This tube is the turning body of a conveyor drum motor and carries three belt sprockets of 127.4 mm bore. Measured from mid-length, the sprockets sit at -77.5, 0 and 77.5 mm, each kept in place by two M5 set screws 7 mm either side of its middle; opposite the screws, an 8 mm drive rod is welded along the outside. The end flanges bear on the tube's ends at ±140 mm. One has a 121.09 mm spigot, 30 mm long, pressed in for good. The other has a 120.9 mm spigot, 8.5 mm long with an O-ring, and is screwed to a loose ring 120.6 mm across and 8 mm thick. A snap ring 123.5 mm across, at 129 to 131 mm, holds that ring. A fixed motor casing 116 mm across lies inside in oil. The shell carries 60 N m, 1,000 N of belt load and 0.3 bar at about 106 °C. We need 600 a year.

The shell must be round at both ends, weldable and thin enough to leave room for the motor. S355 tube, turned outside to 127 mm, gives the sprockets 0.4 mm of play.

The middle is bored to 119 mm, which leaves a 4 mm wall and a 1.5 mm oil gap round the casing. Both ends are bored to 121 mm: 32 mm deep for the pressed spigot and 19.5 mm deep at the other end. The shoulder there gives the loose ring 0.5 mm of play before the snap ring. These seats are bored after the rod is welded on, because the weld pulls the tube out of round.

The snap ring groove leaves 1.75 mm of wall. The flange screws only squeeze the short length between groove and tube end. The ring is 2 mm thick and would have no play to snap into a 2 mm groove, so the groove is 2.15 mm wide, from 128.85 to 131 mm. The extra 0.15 mm lies on the loose ring's side, which leaves the face that the snap ring pulls against at 131 mm. Six spots, 6 mm across and 1.5 mm deep, catch the set screws' tips, so the sprockets stay put when they grow with heat. Chamfers of 1 mm lead the spigots and O-ring in.

The part in build123d (millimetres):

```python
"""Shell."""

from build123d import *

FACE_WIDTH = 292
RIM_W = 6
SHELL_D, SHELL_L = 127, FACE_WIDTH - 2 * RIM_W
SHELL_BORE, SEAT_D, SEAT_L = 119, 121, 32
SPIGOT_L, CLAMP_GAP = 8.5, 0.5  # the gap lets the screws draw a flange's rim tight
SNAP_T = 2
SNAP_DEPTH = 1.25
SNAP_PLAY = 0.15  # lets the snap ring into its groove; it lies on the side that bears no load
CLAMP_T = 8
SPROCKET_PITCH = 77.5
SPROCKET_X = [k * SPROCKET_PITCH for k in (-1, 0, 1)]
SET_SCREW_Z = (-7, 7)
SPOT_D, SPOT_DEPTH = 6, 1.5  # spots in the shell keep the screws' tips when the warm sprockets grow
X_SHELL_SNAP = SHELL_L / 2 - SPIGOT_L - CLAMP_GAP - SNAP_T
UP = (Align.CENTER, Align.CENTER, Align.MIN)


def half_section(*corners):
    """Sketch to revolve about Z. A corner is (diameter, z), or (diameter, z, chamfer or fillet, size)."""
    with BuildSketch(Plane.XZ) as outline:
        Polygon(*[(d / 2, z) for d, z, *_ in corners], align=None)
        for d, z, blend, size in (corner for corner in corners if len(corner) == 4):
            blend(outline.vertices().sort_by_distance((d / 2, z, 0))[0], size)
    return outline.sketch


end, step, shoulder = SHELL_L / 2, SHELL_L / 2 - SEAT_L, X_SHELL_SNAP - CLAMP_T - CLAMP_GAP
with BuildPart() as shell:
    revolve(half_section(
        (SHELL_D, -end, chamfer, 0.5), (SHELL_D, end, chamfer, 0.5), (SEAT_D, end, chamfer, 1),
        (SEAT_D, shoulder), (SHELL_BORE, shoulder), (SHELL_BORE, 1 - step), (SEAT_D, -step),
        (SEAT_D, -end, chamfer, 1)), Axis.Z)
    with Locations((0, 0, X_SHELL_SNAP - SNAP_PLAY)):
        Cylinder(SEAT_D / 2 + SNAP_DEPTH, SNAP_T + SNAP_PLAY, align=UP, mode=Mode.SUBTRACT)
    with Locations([(SHELL_D / 2, 0, x + z) for x in SPROCKET_X for z in SET_SCREW_Z]):
        Cylinder(SPOT_D / 2, 2 * SPOT_DEPTH, rotation=(0, 90, 0), mode=Mode.SUBTRACT)

result = shell.part
```
